This lid covers the two water tanks in the top of a robot vacuum's dock. The user lifts it by hand to take a tank out. Measure x from the dock's middle, y rearward from the docked robot's wheel line, z from the floor.

- Tower's top face: z 396.5, x ±201.3, front edge at y 48.7 with corners of 29 mm radius.
- Tank well's opening: x ±179.7, y 70.3 to 223.7. Tank handles and latches reach z 391.8.
- Hinge: axis at y 245, z 393.5. Two 3 mm pins, 16 mm long, enter from the sides through 3.2 mm holes and end at x ±184.2. The tower's side cladding, taped on afterwards, covers these holes.
- Hinge pockets in the tower: x 170.2 to 191.8 on both sides, y 232 to 250, floor at z 387.5.
- Opens by 105°.
- Splashes and floor cleaner; 200,000 a year.

The lid has to lie flat over a wide opening, swing past upright and leave the tanks free. I mould it in PC-ABS as a 2.2 mm plate, 396 mm wide, with its top edge rounded by 1 mm.

A plate that thin bends easily, so a 3 mm deep rib runs round just inside the well's opening. It ends at z 394.3, 2.5 mm above the handles. Two 0.8 mm rests near the front corners set the gap to the tower.

That gap is too low for a fingertip, so the middle of the lid's front edge has a lip 60 mm wide that reaches 10 mm forward, to y 39.5. That is over 4 mm past the panel on the tower's front, so fingers can lift it from below.

The hinge axis lies 5 mm behind the lid's rear edge and below it, so two lugs reach down into the pockets, with 0.8 mm free at each side. Their holes are 2.97 mm, a light press for the pins, which then turn in the tower's 3.2 mm holes. The holes are blind, so a pin can't wander inward. They run sideways, and two slides in the mould draw them.

The lugs are 20 mm wide and some 7 mm thick where they join the 2.2 mm plate. Solid, they would leave sink marks on the lid's top and slow the moulding, so each has two cores from below. These leave walls of about 1.3 mm, as thick as the rib and 60% of the plate. Only the rounded rear wall swells to 2 mm, and the plastic round the pin holes is left whole. The wall between the cores closes the pin hole's inner end.

CAD program (CadQuery, mm):

```python
"""Dock lid."""

import math
import cadquery as cq

DRAFT = 0.6
DOCK_FRONT = 46
DOCK_TOP = 396.5
FRONT_R = 32
SHELF = 143
WELL = (-178, 178, 72, 222)  # tank well
DOCK_LID_HALF, DOCK_LID_BACK, DOCK_LID_GAP = 198, 240, 0.8
DOCK_HINGE = (245, 393.5)
DOCK_LUG = (171, 191)
LID_PIN_X, LID_PIN_SEAT = 184, 2.97  # the 3 mm pin's inner end, and its hole
DOCK_LID_LIP = (30, 10)  # half width and reach of the grip at the front edge
LUG_WALL = 1.3  # of the cored lugs: 60% of the plate


def tan(degrees):
    return math.tan(math.radians(degrees))


def lean(z):
    """How far the dock's walls stand outside the plan at a height."""
    return (SHELF - z) * tan(DRAFT)


def well(z, inset):
    """A workplane at a height with the tank well's outline, drawn in by an inset."""
    x0, x1, y0, y1 = WELL
    outline = cq.Sketch().rect(x1 - x0 - 2 * inset, y1 - y0 - 2 * inset).vertices().fillet(12 - inset)
    return cq.Workplane("XY", origin=((x0 + x1) / 2, (y0 + y1) / 2, z)).placeSketch(outline)


low, (y, z) = DOCK_TOP + DOCK_LID_GAP, DOCK_HINGE
front = DOCK_FRONT - lean(DOCK_TOP) + 0.8
half, reach = DOCK_LID_LIP
corner = FRONT_R - 3
lug_length = DOCK_LUG[1] - DOCK_LUG[0]

lug = (
    cq.Workplane("YZ", origin=(DOCK_LUG[0], 0, 0))
    .polyline([
        (y - 11, low + 0.5), (y - 11, low - 2), (y - 3, z - 3), (y + 3, z - 3),
        (y + 3, z + 3), (y - 4, z + 3), (DOCK_LID_BACK - 0.5, low + 0.5),
    ])
    .close()
    .extrude(lug_length)
    .edges(cq.selectors.NearestToPointSelector((sum(DOCK_LUG) / 2, y - 3, z - 3)))
    .fillet(2)
    .edges("|X and >Y")
    .fillet(2.9)
)
lug_roof = (
    cq.Workplane("YZ", origin=(DOCK_LUG[0], 0, 0))
    .polyline([(y - 8, low + 1), (y - 4.5, z + 3 - LUG_WALL), (y + 4, z + 3 - LUG_WALL), (y + 4, low + 1)])
    .close()
    .extrude(lug_length)
)  # stays over the cores, behind the plate
lug_cores = [
    (DOCK_LUG[0] + LUG_WALL, LID_PIN_X - LUG_WALL, y + 1),
    (LID_PIN_X, DOCK_LUG[1] - LUG_WALL, y - 3),
]  # x from and to, and back; the second ends before the pin's hole

lid = (
    cq.Workplane("XY", origin=(0, 0, low))
    .moveTo(half - 5, front - reach)
    .tangentArcPoint((half, front - reach + 5), relative=False)
    if False
    else cq.Workplane("XY", origin=(0, 0, low))
    .moveTo(5 - half, front - reach)
    .hLineTo(half - 5)
    .tangentArcPoint((5, 5))
    .vLineTo(front - 3)
    .tangentArcPoint((3, 3))
    .hLineTo(DOCK_LID_HALF - corner)
    .tangentArcPoint((corner, corner))
    .vLineTo(DOCK_LID_BACK - 2)
    .tangentArcPoint((-2, 2))
    .hLineTo(2 - DOCK_LID_HALF)
    .tangentArcPoint((-2, -2))
    .vLineTo(front + corner)
    .tangentArcPoint((corner, -corner))
    .hLineTo(-half - 3)
    .tangentArcPoint((3, -3))
    .vLineTo(front - reach + 5)
    .tangentArcPoint((5, -5))
    .close()
    .extrude(2.2, taper=3)
    .faces(">Z")
    .edges()
    .fillet(1)
)

# stiffening rib
rib = well(low, 1).extrude(-3, taper=DRAFT)
rib = rib.cut(well(low - 3, 2.3 - 3 * tan(DRAFT)).extrude(3, taper=DRAFT))
lid = lid.union(rib)

# rests and hinge lugs
rests = (
    cq.Workplane("XY", origin=(0, 0, low))
    .pushPoints([(150, 60), (-150, 60)])
    .circle(4 / 2)
    .extrude(DOCK_TOP - low, taper=DRAFT)
)
lid = lid.union(rests).union(lug).union(lug.mirror("YZ"))

# against sink marks
core_height = low - (z - 4)
spread = core_height * tan(DRAFT)
core_front = y - 11 + LUG_WALL
for x0, x1, back in lug_cores:
    core = (
        cq.Workplane("XY", origin=((x0 + x1) / 2, (core_front + back) / 2, z - 4))
        .rect(x1 - x0 + 2 * spread, back - core_front + 2 * spread)
        .extrude(core_height, taper=DRAFT)
        .cut(lug_roof)
    )
    lid = lid.cut(core).cut(core.mirror("YZ"))

# blind: the cladding shuts the pins in
pin = (
    cq.Workplane("YZ", origin=(LID_PIN_X, 0, 0))
    .moveTo(*DOCK_HINGE)
    .circle(LID_PIN_SEAT / 2)
    .extrude(200 - LID_PIN_X)
)
lid = lid.cut(pin).cut(pin.mirror("YZ"))

result = lid
```
